A pool robot's remote parks on one leg of its caddy's handle. We need the piece that is fixed to the remote's back and holds it there; it goes on and off sideways, with one hand.

The leg is a round tube, 38.8 mm in diameter over a length of 134 mm, with its axis 32 mm behind the remote's back and parallel to it. A 5.1 mm hole in its side, facing outward, lies level with the middle of the piece, so that the remote neither slides down nor turns. The tube wall there is about 2 mm.

On the remote, two 2.9 mm screws come from inside, 18 mm apart, 9 mm above and below that same level. Each reaches 7.5 mm out of the back.

The remote weighs up to 0.3 kg. The caddy rattles over paving and stands in the sun. Yearly need: 6,000.

The piece must spring open over the tube and grip it for years in the sun. ASA bends enough for that and weathers well; it is injection moulded.

A C-shaped ring, about 3.5 mm thick and 32 mm high, goes round the leg. Its bore is 38.7 mm at mid-height, 0.1 mm under the tube, so it sits without rattling. The lips stand 37.2 mm apart, so the ring opens by 1.6 mm as it snaps on. The mouth flares to lead the tube in.

Opposite the mouth a 5 mm peg enters the tube's hole by 3 mm and stops sliding and turning.

A neck 6 mm wide joins the ring to an 18 mm wide foot on the remote. The mould opens along the tube and parts through the peg. The screw holes lie across that direction, so a jig drills them afterwards, 2.3 mm wide and 8.5 mm deep.

The part in CadQuery (millimetres):

```python
"""Remote clip. Snaps sideways onto the leg of the caddy's handle, where its peg keeps it from sliding and turning. z runs along the leg, y away from the remote: the remote's back is at y = 14, the leg's axis at x = 0, y = 46, and the middle of the clip at z = -71."""

import math
import cadquery as cq

WALL, THIN_WALL = 3, 2.5
PIN_DRAFT = 0.6
PILOT_29 = 2.3
TOP_D = 40
REMOTE_T = 14
REMOTE_Y = -46
REMOTE_CLIP_SCREWS = [-62, -80]
CLIP_Z, CLIP_PEG_D = sum(REMOTE_CLIP_SCREWS) / 2, 5
HALF_LENGTH = 16


def both_sides(half):
    return [*half, *((-a, b) for a, b in reversed(half))]


def lean_in(length, draft):
    return abs(length) * math.tan(math.radians(draft))


def drill_point(across_it):
    """How much deeper a drill's cone cuts, so far inside its edge."""
    return across_it / math.tan(math.radians(59))


drilled = True

r, leg = TOP_D / 2 - 0.6, (0, -REMOTE_Y)
lean = lean_in(HALF_LENGTH, PIN_DRAFT)


def mouth(by):
    """The opening towards +x, with its sides moved outward by so much."""
    narrow, wide = r - 0.8 + by, r + 4 + by
    shift = by * math.tan(math.atan2(wide - narrow, 13 - 6.5) / 2)
    half = [(narrow, 3 - by), (narrow, 6.5 - shift), (wide, 13 - shift), (wide, 40 + by)]
    return [(u, v - REMOTE_Y) for v, u in both_sides(half)]


def foot(by):
    """The foot on the remote's back, with its sides moved inward by so much."""
    top = REMOTE_T + THIN_WALL - by
    return both_sides([(9 - by, REMOTE_T + by), (9 - by, top), (3 - by, top), (3 - by, -REMOTE_Y - r + 1 - by)])


def drafted(profile):
    """A profile lofted from the middle of the clip to its end."""
    return (
        cq.Workplane("XY", origin=(0, 0, CLIP_Z))
        .polyline(profile(0)).close()
        .workplane(offset=HALF_LENGTH)
        .polyline(profile(lean)).close()
        .loft(ruled=True, combine=False)
    )


centre = cq.Vector(*leg, CLIP_Z)
ring = cq.Solid.makeCone(r + 3.5, r + 3.5 - lean, HALF_LENGTH, centre, cq.Vector(0, 0, 1))
bore = cq.Solid.makeCone(r - 0.05, r - 0.05 + lean, HALF_LENGTH, centre, cq.Vector(0, 0, 1))

clip = (
    cq.Workplane(obj=ring)
    .union(drafted(foot))
    .cut(cq.Workplane(obj=bore))
    .cut(drafted(mouth))
)
clip = clip.mirror("XY", (0, 0, CLIP_Z), union=True)

# the peg
peg_length = WALL + 1
peg = cq.Solid.makeCone(
    CLIP_PEG_D / 2,
    CLIP_PEG_D / 2 - lean_in(peg_length, 2),
    peg_length,
    cq.Vector(-r - 1, -REMOTE_Y, CLIP_Z),
    cq.Vector(1, 0, 0),
)
clip = clip.union(cq.Workplane(obj=peg))

if drilled:
    for z in REMOTE_CLIP_SCREWS:
        pilot = (
            cq.Workplane("XY", origin=(0, 0, z))
            .polyline([
                (0, REMOTE_T),
                (PILOT_29 / 2, REMOTE_T),
                (PILOT_29 / 2, REMOTE_T + 8.5),
                (0, REMOTE_T + 8.5 + drill_point(PILOT_29 / 2)),
            ])
            .close()
            .revolve(360, (0, 0), (0, 1))
        )
        clip = clip.cut(pilot)

result = clip
```
